The whole of a robot arm hangs on the front of this part, which stands upright in the arm's base. Datum: the axis of the arm's port, 132 mm above the table.

- Port flange: Ø116, 12 mm thick. Twelve M4 screws on Ø72, at 25°, 45° and 65° in each quarter, reach 8.5 mm behind it. A Ø5 dowel at the top of that circle reaches 6 mm. Leads pass through Ø24.
- A ring 18 mm wide, centred on the flange's front face, is laid round it.
- Foot: its top lies 122 mm below the datum. M5 screws come up at 0 and ±50 mm, 11.5 mm deep.
- Side plates behind: 12 mm thick, 164 mm over their outsides, M5 threads 7, 52 and 97 mm below the datum.
- On the rear: a cover bracket, two M4 at 19.7 mm up, ±18; a small board, two M2.5 at 48 mm down, ±10.
- Load: 240 N·m at peak, bending or twisting.
- Yearly need: 150.

The plate must hold a flange true and take 240 N·m, so I mill it from 12 mm 6061-T6 plate and anodise it. Twelve millimetres leave 3.5 mm either side of the M5 threads in the bottom edge.

A recess of Ø116.1, 2 mm deep, centres the flange. It can't go much deeper: the ring reaches 9 mm behind the flange's face, and the plate's front now lies 10 mm behind it. The 10 mm floor takes the M4 screws' 8.5 mm. At the peak the worst of them pulls 2 × 240 / (12 × 0.036) = 1.1 kN.

The recess reaches 58 mm above the port, so the plate ends at 61 mm and keeps a 3 mm rim. The side plates' screws are sunk in counterbores 7.5 mm deep, which hides their heads. The threads for bracket and board run through into the recess, where the flange covers them.

The model, in FreeCAD:

```python
"""Base upright."""

import math
import FreeCAD as App
import Part
from FreeCAD import Vector

PORT_HEIGHT = 132  # base port above the table
PRESS = 0.02  # off the width of a pin's hole or a keyway
PITCH = {2.5: 0.45, 3: 0.5, 4: 0.7, 5: 0.8, 6: 1, 8: 1.25}
CLEARANCE = {2.5: 2.9, 3: 3.4, 4: 4.5, 5: 5.5, 6: 6.6, 8: 9}
COUNTERBORE = {2.5: 5, 3: 6, 4: 7.5, 5: 9.5, 6: 11}
FLANGE_THICKNESS = 12
THROAT_R = 12  # way for the leads
FLANGE_SCREW_ANGLES = [quarter + step for quarter in (45, 135, 225, 315) for step in (-20, 0, 20)]
HUB_DOWEL_HEIGHT = 4


class LARGE:
    DIAMETER, INPUT = 116, 83
    FLANGE_SCREW, FLANGE_SCREW_R, HUB_DOWEL = (4, 16), 36, (5, 10)


ID_BOARD_X = 19
ID_HOLE_Y = 10
BASE_WIDTH = 164
FOOT_THICKNESS = 10
UPRIGHT_FRONT, UPRIGHT_THICKNESS, UPRIGHT_TOP, UPRIGHT_CORNER = -93, 12, 193, 3
SIDE_THICKNESS = 12
SLOPE_TOP = 177
COVER_THICKNESS = 3.04
BASE_SCREW, BASE_GRIP = (5, 16), 4.5
UPRIGHT_SCREW_Y = (-50, 0, 50)
SIDE_SCREW_STEPS = (25, 70, 115)
CLEAT_SCREW, CLEAT_SCREW_Y, CLEAT_SCREW_H = (4, 12), 18, 21
SIDE_Y = (BASE_WIDTH - SIDE_THICKNESS) / 2
SIDE_LEG = SLOPE_TOP - COVER_THICKNESS * math.sqrt(2) - FOOT_THICKNESS
PORT_RECESS, PORT_RECESS_D = LARGE.INPUT + FLANGE_THICKNESS + UPRIGHT_FRONT, LARGE.DIAMETER + 0.1
UP, DOWN = Vector(0, 0, 1), Vector(0, 0, -1)


def circle_of(radius, angles):
    return [(radius * math.cos(math.radians(a)), radius * math.sin(math.radians(a))) for a in angles]


def seats(spots, z):
    """Places at height z."""
    return [Vector(x, y, z) for x, y in spots]


def tap_depths(d, engaged):
    """Depth of the thread and of the core hole for a screw that goes in so far."""
    thread = math.ceil(2 * (engaged + 1.5 * PITCH[d])) / 2
    return thread, math.ceil(2 * (thread + 1.5 * PITCH[d])) / 2


def tapped(d, engaged, place, direction):
    thread, core = tap_depths(d, engaged)
    return [
        Part.makeCylinder(d / 2, thread, place, direction),
        Part.makeCylinder((d - PITCH[d]) / 2, core, place, direction),
    ]


def bored(d, depth, place):
    return Part.makeCylinder(d / 2, depth, place, DOWN)


def screw_seat(d, grip, room, place):
    """Clearance hole under the place where a head bears, and its counterbore above it."""
    return [
        Part.makeCylinder(CLEARANCE[d] / 2, grip, place, DOWN),
        Part.makeCylinder(COUNTERBORE[d] / 2, room, place, UP),
    ]


ID_SPOTS = [(ID_BOARD_X, y) for y in (-ID_HOLE_Y, ID_HOLE_Y)]


def dowel_depth(s):
    return s.HUB_DOWEL[1] - HUB_DOWEL_HEIGHT + 1


ID_SCREW = (2.5, 5)
UPRIGHT_SCREWS = [(FOOT_THICKNESS + step - PORT_HEIGHT, j * SIDE_Y) for step in SIDE_SCREW_STEPS for j in (-1, 1)]
UPRIGHT_CLEAT_SPOTS = [(FOOT_THICKNESS + SIDE_LEG - CLEAT_SCREW_H - PORT_HEIGHT, j * CLEAT_SCREW_Y) for j in (-1, 1)]
UPRIGHT_ID_SPOTS = [(-2 * ID_BOARD_X - 10, y) for _, y in ID_SPOTS]
UPRIGHT_EDGE_HOLES = [Vector(FOOT_THICKNESS - PORT_HEIGHT, y, UPRIGHT_THICKNESS / 2) for y in UPRIGHT_SCREW_Y]


def make_base_upright():
    """Lies on its back, the port at the origin and its top at +x."""
    top, bottom, floor = UPRIGHT_TOP - PORT_HEIGHT, FOOT_THICKNESS - PORT_HEIGHT, UPRIGHT_THICKNESS - PORT_RECESS
    side = BASE_WIDTH / 2
    plan = Part.makePolygon([
        Vector(bottom, -side, 0),
        Vector(top - UPRIGHT_CORNER, -side, 0),
        Vector(top, -side + UPRIGHT_CORNER, 0),
        Vector(top, side - UPRIGHT_CORNER, 0),
        Vector(top - UPRIGHT_CORNER, side, 0),
        Vector(bottom, side, 0),
        Vector(bottom, -side, 0),
    ])
    upright = Part.Face(plan).extrude(Vector(0, 0, UPRIGHT_THICKNESS))

    face = Vector(0, 0, UPRIGHT_THICKNESS)
    upright = upright.cut(bored(PORT_RECESS_D, PORT_RECESS, face))
    holes = [bored(2 * THROAT_R, UPRIGHT_THICKNESS, face)]
    for spots, d in (
        (circle_of(LARGE.FLANGE_SCREW_R, FLANGE_SCREW_ANGLES), LARGE.FLANGE_SCREW[0]),
        (UPRIGHT_CLEAT_SPOTS, CLEAT_SCREW[0]),
        (UPRIGHT_ID_SPOTS, ID_SCREW[0]),
    ):
        holes += [bored(d, floor, place) for place in seats(spots, floor)]
    holes.append(bored(LARGE.HUB_DOWEL[0] - PRESS, dowel_depth(LARGE), Vector(LARGE.FLANGE_SCREW_R, 0, floor)))
    for place in seats(UPRIGHT_SCREWS, BASE_GRIP):
        holes += screw_seat(BASE_SCREW[0], BASE_GRIP, UPRIGHT_THICKNESS, place)
    for place in UPRIGHT_EDGE_HOLES:
        holes += tapped(BASE_SCREW[0], BASE_SCREW[1] - BASE_GRIP, place, Vector(1, 0, 0))
    return upright.cut(holes).removeSplitter()


result = make_base_upright()
Part.show(result)
```
